People lift a pool robot out of the water by a handle: two arms with a bar between them. This is the bar.

- The arms' inner ends are 176 mm apart. Each arm can take the bar in up to 16 mm deep.
- The arm ends are squarish ovals of 49 × 33 mm, slightly narrower toward the bottom, and need at least 2 mm of wall round the bar. Their sockets taper, and at the mouth stand 0.2 mm clear of the bar all round.
- Each arm offers four 3.5 mm thread-forming screws, along the bar, at the corners of a rectangle 24 mm wide and 14 mm high, centred on the bar.
- Load: 200 N upward at mid-span, with the robot full of water.
- Comfortable in a wet hand, and light.
- Sun, chlorine and salt for years.
- 12,000 a year.

Nothing along the bar has to change, so it is an extruded ASA profile sawn to 208 mm: 176 between the arms and 16 in each. ASA stands the sun without paint.

The section is 44 × 28 mm with 13 mm corners, which suits a hand and leaves 2.5 mm for the arms' walls at the middle of each side. Corners of 11 mm would leave only 1.9 mm at the lower corners of the arms' mouths, and 1.7 mm with the socket's play, so the 2 mm would be missed by 0.3 mm. With 13 mm the thinnest place has 2.2 mm, and 2.0 mm with the play. The sockets need the same 13 mm corners, plus their play; this is asked of the arms' designer. A wall of 2.2 mm is enough. At mid-span it sees 200 × 176 / 4 = 8,800 N mm. The wall alone has a section modulus of about 1,970 mm³, which gives 4.5 MPa.

Four round ports, 7 mm outside with a 2.8 mm bore, run the whole length at the screws' places. They are tied to the top and bottom walls by solid webs. So the saw cut leaves finished screw holes at both ends and nothing has to be drilled. The sockets carry the lift; the screws only keep the bar in.

CAD program (FreeCAD, mm):

```python
"""Grip. A hollow profile with four screw ports. It lies along y, with its middle 252 above the origin, which is on the handle's pivot."""

import math
import FreeCAD as App
import Part
from FreeCAD import Vector

GRIP_Z = 252
GRIP_W = 44
GRIP_H = 28
GRIP_END, GRIP_SCREWS = 104, [(x, GRIP_Z + z) for x in (-12, 12) for z in (-7, 7)]  # the grip sits 16 deep in each arm


def grip_bar(end, by=0):
    """The grip's outline, grown by some amount, as a solid bar from -end to end."""
    w, h = GRIP_W + 2 * by, GRIP_H + 2 * by
    bar = Part.makeBox(w, 2 * end, h, Vector(-w / 2, -end, GRIP_Z - h / 2))
    return bar.makeFillet(13 + by, [e for e in bar.Edges if e.BoundBox.YLength > end])  # these corners leave the arms 2 mm of wall


def screw_port(x, z):
    """A round port, 7 across, with a 6 wide web that runs into the nearest wall."""
    side = math.copysign(1, z - GRIP_Z)
    wall = GRIP_Z + side * (GRIP_H / 2 - 1.5)
    foot = z + side * math.sqrt(3.5**2 - 3**2)
    a, b = Vector(x - 3, -GRIP_END, wall), Vector(x - 3, -GRIP_END, foot)
    c, d = Vector(x + 3, -GRIP_END, foot), Vector(x + 3, -GRIP_END, wall)
    wire = Part.Wire([
        Part.LineSegment(a, b).toShape(),
        Part.Arc(b, Vector(x, -GRIP_END, z - side * 3.5), c).toShape(),
        Part.LineSegment(c, d).toShape(),
        Part.LineSegment(d, a).toShape(),
    ])
    return Part.Face(wire).extrude(Vector(0, 2 * GRIP_END, 0))


grip = grip_bar(GRIP_END).cut(grip_bar(120, by=-2.2))
grip = grip.multiFuse([screw_port(x, z) for x, z in GRIP_SCREWS]).removeSplitter()
for x, z in GRIP_SCREWS:
    grip = grip.cut(Part.makeCylinder(2.8 / 2, 240, Vector(x, -120, z), Vector(0, 1, 0)))

result = grip
Part.show(result)
```
